Carries three servo motors in a robot's elbow and closes the oil room ahead of it. Datum: the housing's; (across, up) in mm.
- Motors behind: 60 square, pilot Ø50 × 6, M4 at 49.5 square, shaft Ø17; at (−41.6, 154), (42, 149), (25.4, 74.3). Each must shift 0.2 mm to set backlash, and stay oil-tight.
- Bearings ahead: 22 × 6 at (0, 115), 24 × 6 at (0, 178), both floating, up to 0.8 kN.
- Seat ahead: ledge round a window of R59 about (0, 115) and R44 about (0, 178).
- M5 threads: (±54, 202), (−66.2, 95), (−20, 47), (63, 55). Pins Ø10: (−59, 187), (62, 70).
- Comes in along a bay ±74 wide, 38 to 231 high, upper corners R45, lower right R18, lower left corner cut from (−74, 92) to (−22, 38) and rounded R12 and R20 there, past R9 domes at (−77, 117) and (−77, 197).
- 1,500 a year.

Gear centres depend on this plate, so the motor pilots, bearing seats and pin holes are milled into one piece of 14 mm aluminium plate. The second set-up is clocked from the pin holes.

- **Backlash:** the pilot bores are 50.4 mm for Ø50 spigots, which gives each motor 0.2 mm either way.
- **Oil:** a pilot that shifts cannot hold a radial seal. A recess 1.6 mm deep round each bore takes an O-ring under the motor's flange, which seals wherever the motor is set. A groove on the front face follows the window, 5 mm outside it, for the large ring.
- **Bearings:** the seats are 6.4 mm deep for 6 mm rings, so these ends float by 0.4 mm. They stay blind, so no oil passes.
- **Outline:** it keeps 1.5 mm from the bay's walls, with two notches for the domes, so the plate slides in from the rear.

The part in FreeCAD (millimetres):

```python
"""Motor plate. x is across and y is up, from the housing's datum; z = 0 is the motors' face, and z runs ahead."""

import math
import FreeCAD as App
import Part
from FreeCAD import Vector

Z = Vector(0, 0, 1)
PITCH = {3: 0.5, 4: 0.7, 5: 0.8, 6: 1, 8: 1.25, 10: 1.5, 12: 1.75, 16: 2, 20: 1.5, 32: 1.5}  # ISO 261 coarse, and EN 60423 for the glands
CLEAR = {3: 3.4, 4: 4.5, 5: 5.5, 6: 6.6, 8: 9, 10: 11, 16: 18}  # ISO 273
LEAD_IN = 0.5
END_PLAY = 0.4  # behind the bearing that floats


def polar(r, angle, centre=(0, 0)):
    return centre[0] + r * math.cos(math.radians(angle)), centre[1] + r * math.sin(math.radians(angle))


def corners(a, b):
    return [(a / 2, b / 2), (-a / 2, b / 2), (-a / 2, -b / 2), (a / 2, -b / 2)]


def centres(a, b):
    """The centre distance of two gears of (module, teeth)."""
    return a[0] * (a[1] + b[1]) / 2


ELBOW_UP = 115
PILOT_H = 6
MOTOR_PILOT, MOTOR_BOLTS, MOTOR_SCREW, MOTOR_SHAFT = 50, 49.5, 4, 17  # on a 70 circle
BEARINGS = {"6900": (10, 22, 6), "6901": (12, 24, 6)}
RING_GROOVE = (2.6, 1.6)
MOTOR_RING = 55
MOTOR_SLIDE = 0.2  # each way
MOTOR_PINION, REAR_WHEELS = (1, 12), {4: (1, 84), 5: (1, 96), 6: (1, 84)}
ROLL_PINION, ROLL_WHEEL = (1.5, 12), (1.5, 72)
BAY = [(-74, 92, 12), (-22, 38, 20), (74, 38, 18), (74, 231, 45), (-74, 231, 45)]
MOTOR_PLATE_T = 14
GEAR_WINDOW = (59, 44)
PLATE_DOWEL = (10, 20)
COUNTER_Z = ELBOW_UP + centres(ROLL_PINION, ROLL_WHEEL)
MOTORS_AT = [polar(centres(MOTOR_PINION, REAR_WHEELS[n]), a, (0, z)) for n, a, z in ((4, 210, COUNTER_Z), (5, 39, ELBOW_UP), (6, -58, ELBOW_UP))]
BAY_DOMES, BAY_DOME_R = [(-88 + 11, 197), (-88 + 11, 117)], 9
HOUSE_PLATE_TAPS = [(54, 202), (-54, 202), (-66.2, 95), (-20, 47), (63, 55)]
HOUSE_DOWELS = [(-59, 187), (62, 70)]


def loop(arcs):
    """A face within arcs of (centre, radius, start angle, end angle), with straight lines between those that don't meet."""
    edges = []
    for (c, r, start, end), (next_c, next_r, next_start, _) in zip(arcs, arcs[1:] + arcs[:1]):
        a, m, b = [Vector(*polar(r, angle, c)) for angle in (start, (start + end) / 2, end)]
        edges.append(Part.Arc(a, m, b).toShape())
        following = Vector(*polar(next_r, next_start, next_c))
        if b.distanceToPoint(following) > 1e-6:
            edges.append(Part.LineSegment(b, following).toShape())
    return Part.Face(Part.Wire(edges))


def belt(circles):
    """The outline of a belt round circles of (diameter, centre), which are given anticlockwise."""
    pairs = list(zip(circles, [*circles[1:], circles[0]]))
    leans = [math.degrees(math.atan2(q[1] - p[1], q[0] - p[0]) - math.acos((a - b) / 2 / math.dist(p, q))) for (a, p), (b, q) in pairs]
    return loop([(q, b / 2, lean, lean + (next_lean - lean) % 360)
                 for (_, (b, q)), lean, next_lean in zip(pairs, leans, leans[1:] + leans[:1])])


def stepped(at, out, steps, z=0):
    """Cylinders of (diameter, depth from the mouth), one behind the other. out points out of the metal."""
    tools = []
    for d, depth in steps:
        tools.append(Part.makeCylinder(d / 2, depth - z, at - out * z, out * -1))
        z = depth
    return tools


def drill(spots, out, d, depth, kind="drill"):
    """Like holes; kind is drill, ream or tap. The drill goes past a blind thread or reamed length."""
    steps = [(d, depth)]
    if kind == "ream":
        steps.append((round(d - 0.2, 1), depth + 1))
    elif kind == "tap":
        steps.append((round(d - PITCH[d] + 0.01, 1), depth + 2.5 * PITCH[d]))
    return [tool for p in spots for tool in stepped(p, out, steps)]


def bore(at, out, steps):
    """A stepped bore with a lead-in: steps of (diameter, depth from the mouth)."""
    r = steps[0][0] / 2
    return [Part.makeCone(r + LEAD_IN, r, LEAD_IN, at, out * -1)] + stepped(at, out, steps, LEAD_IN)


def gear_window(by=0):
    """The window's outline, grown by this much."""
    return belt([(2 * (r + by), (0, z)) for r, z in zip(GEAR_WINDOW, (ELBOW_UP, COUNTER_Z))])


def plate_rim(gap=1.5, corner=11):
    """What passes along the bay, and past its domes, with this gap."""
    (left, low, _), (foot, bottom, foot_r), (right, _, right_r), (_, top, top_r), _ = BAY
    inset = gap + corner
    x = left + inset
    slant = 180 + math.degrees(math.atan2(foot - left, low - bottom))
    knee = (x, low + inset * math.tan(math.radians(slant - 180) / 2))
    heel = (foot + foot_r * math.tan(math.radians(270 - slant) / 2), bottom + foot_r)
    shoulder = (left + top_r, top - top_r)

    # the corners beside the domes are rounded
    dome_r = BAY_DOME_R + 2 + gap
    reach = dome_r + corner
    upper, lower = [(p[0] - 2, p[1]) for p in BAY_DOMES]
    lean = math.degrees(math.acos((x - upper[0]) / reach))
    span = math.dist(upper, shoulder)
    rise = math.degrees(math.atan2(shoulder[1] - upper[1], shoulder[0] - upper[0])
                        + math.acos((reach ** 2 + span ** 2 - (top_r - inset) ** 2) / (2 * reach * span)))
    crest = polar(reach, rise, upper)
    crest_angle = math.degrees(math.atan2(crest[1] - shoulder[1], crest[0] - shoulder[0]))

    return loop([
        (knee, corner, 180, slant),
        (heel, foot_r - gap, slant, 270),
        ((right - right_r, bottom + right_r), right_r - gap, 270, 360),
        ((right - top_r, top - top_r), top_r - gap, 0, 90),
        (shoulder, top_r - gap, 90, crest_angle),
        (crest, corner, crest_angle, 180 + rise),
        (upper, dome_r, rise, -lean),
        (polar(reach, -lean, upper), corner, 180 - lean, 180),
        (polar(reach, lean, lower), corner, 180, 180 + lean),
        (lower, dome_r, lean, -lean),
        (polar(reach, -lean, lower), corner, 180 - lean, 180),
    ])


RING_RECESS_D, RING_RECESS_H = MOTOR_RING + 1, RING_GROOVE[1]  # an O-ring under each motor's flange seals it wherever it is set

plate = plate_rim().extrude(Z * MOTOR_PLATE_T)
plate = plate.cut([Part.makeCylinder(RING_RECESS_D / 2, RING_RECESS_H, Vector(*at, 0)) for at in MOTORS_AT])

# motor pilots
for at in MOTORS_AT:
    steps = [(MOTOR_PILOT + 2 * MOTOR_SLIDE, PILOT_H + 0.5 - RING_RECESS_H), (MOTOR_SHAFT + 3, MOTOR_PLATE_T - RING_RECESS_H)]
    for tool in bore(Vector(*at, RING_RECESS_H), Z * -1, steps):
        plate = plate.cut(tool)

# bearing seats
for z, (_, outside, width) in ((ELBOW_UP, BEARINGS["6900"]), (COUNTER_Z, BEARINGS["6901"])):
    for tool in bore(Vector(0, z, MOTOR_PLATE_T), Z, [(outside, width + END_PLAY), (outside - 4, 8)]):
        plate = plate.cut(tool)

# ring groove; it stays on the ledge though the core shifts
groove_w, groove_h = RING_GROOVE
groove = gear_window(5 + groove_w / 2).extrude(Z * groove_h).cut(gear_window(5 - groove_w / 2).extrude(Z * groove_h))
plate = plate.cut(groove.translated(Z * (MOTOR_PLATE_T - groove_h)))

# taps, holes and dowels
motor_taps = [Vector(at[0] + u, at[1] + v, 0) for at in MOTORS_AT for u, v in corners(MOTOR_BOLTS, MOTOR_BOLTS)]
holes = drill(motor_taps, Z * -1, MOTOR_SCREW, 8.5, "tap")
holes += drill([Vector(*p, MOTOR_PLATE_T) for p in HOUSE_PLATE_TAPS], Z, CLEAR[5], MOTOR_PLATE_T)
holes += drill([Vector(*p, MOTOR_PLATE_T) for p in HOUSE_DOWELS], Z, PLATE_DOWEL[0], 8, "ream")
for tool in holes:
    plate = plate.cut(tool)

result = plate
Part.show(result)
```
